- Closes the hatch on top of a robot's rear connector box and carries the encoder battery board, which fitters reach by lifting the hood off.
- Datum: a point on the box's flat top; x forward, y across, z up.
- Hatch: 108 × 120, centred at x = 3.5.
- Box threads: six M5 at x = −50.5, −14.5 and 21.5, y = ±95.
- Board: 118 × 150, hung component side down on four 12 mm spacers with M3 threads, 108 × 140 apart, centred on the datum. Cells and plugs need 30 below it.
- Seal: 3 mm closed-cell foam, to be held at 2 mm.
- Room: a fixed rib stands at x = 77; the turning plate overhead passes at z = 71. The box ends at x = −71.
- Dust, splashes from above, knocks from tools.
- 400 a year.

The board needs a closed box with a flat, stiff rim. At 400 a year I sand-cast it in A356 on one core; folded sheet would leave corners to seal.

The plan is 139 × 174 and the roof stands at 64, which leaves 7 under the turning plate for the screw heads. Walls are 6 and the roof is 8, with 1.2° of draft. Beside the board that still leaves about 3.5 mm at the ends and 5 at the sides.

A lip on each short side takes three M5 screws. The lips are 8 thick and spot-faced, so the heads bear on flat metal. Lips and rim are milled at two levels: the rim stands 2 mm back from the lips. When the lips touch the box, the foam is squeezed from 3 to 2 mm however hard the screws are pulled.

Four 3.4 mm holes through the roof hold the spacers. They are the only openings above the board, so their screws need sealing washers.

CAD program (CadQuery, mm):

```python
"""Battery hood, drawn where it sits on the robot: the brief's datum is at x = -277.5, y = 0, z = 132 here."""

import cadquery as cq

DRAFT = 1.2
STOCK = 3
FACE_MILL = 50
HEAD_SPOT = 1.5  # how far the seat of a loaded head is cut into the cast skin
CLEAR = {3: 3.4, 4: 4.5, 5: 5.5, 6: 6.6, 8: 9, 10: 11, 12: 13.5, 16: 17.5}
GASKET_ROOM = 2
HOUSING_Z = (1, 132)
HOOD_X, HOOD_HALF, HOOD_TOP, HOOD_CORNER = (-347, -208), 87, 196, 7
HOOD_WALL, HOOD_ROOF, HOOD_INNER_CORNER = 6, 8, 2
HOOD_LIP_X, HOOD_LIP_HALF, HOOD_LIP_THICK, HOOD_SPOT_D = (-338, -246), 104, 8, 10
HOOD_SCREWS = [(x, s * 95) for x in (-328, -292, -256) for s in (-1, 1)]
BOARD_HOLES = (108, 140)

HOOD_MIDDLE = sum(HOOD_X) / 2
RIM = HOUSING_Z[1] - STOCK
LIP_TOP = HOUSING_Z[1] + HOOD_LIP_THICK


def slab(x0, x1, half, corner, top, edge):
    """A rounded rectangle carried from the cast rim to the top with draft, its top edges rounded."""
    sketch = cq.Sketch().rect(x1 - x0, 2 * half).vertices().fillet(corner)
    return (
        cq.Workplane("XY", origin=((x0 + x1) / 2, 0, RIM))
        .placeSketch(sketch)
        .extrude(top - RIM, taper=DRAFT)
        .faces(">Z")
        .edges()
        .fillet(edge)
    )


def face(z, long, wide, stock):
    """An open face at z, cleared from below."""
    return cq.Workplane("XY", origin=(HOOD_MIDDLE, 0, z - stock - 1)).box(
        long, wide, stock + 1, centered=(True, True, False)
    )


# Closed on top and all round, with a lip on either side for its screws.
body = slab(*HOOD_X, HOOD_HALF, HOOD_CORNER, HOOD_TOP, 4)
lips = slab(*HOOD_LIP_X, HOOD_LIP_HALF, 5, LIP_TOP, 1)
room = slab(
    HOOD_X[0] + HOOD_WALL,
    HOOD_X[1] - HOOD_WALL,
    HOOD_HALF - HOOD_WALL,
    HOOD_INNER_CORNER,
    HOOD_TOP - HOOD_ROOF,
    2,
)
hood = body.union(lips).cut(room)

# The rim stands back from the lips by the room for its gasket.
long = HOOD_X[1] - HOOD_X[0] + 2 * FACE_MILL
hood = hood.cut(face(HOUSING_Z[1], long, 2 * HOOD_LIP_HALF + 20, STOCK))
hood = hood.cut(face(HOUSING_Z[1] + GASKET_ROOM, long, 2 * HOOD_HALF + 1, GASKET_ROOM))

# Screw holes in the lips, with flat seats for heads under the cast skin
hood = (
    hood.copyWorkplane(cq.Workplane("XY", origin=(0, 0, LIP_TOP)))
    .pushPoints(HOOD_SCREWS)
    .cboreHole(CLEAR[5], HOOD_SPOT_D, HEAD_SPOT, HOOD_LIP_THICK + 1)
)

# Board screws through the roof
hood = (
    hood.copyWorkplane(cq.Workplane("XY", origin=(HOOD_MIDDLE, 0, HOOD_TOP)))
    .rarray(*BOARD_HOLES, 2, 2)
    .hole(CLEAR[3], HOOD_ROOF + 1)
)

result = hood
```
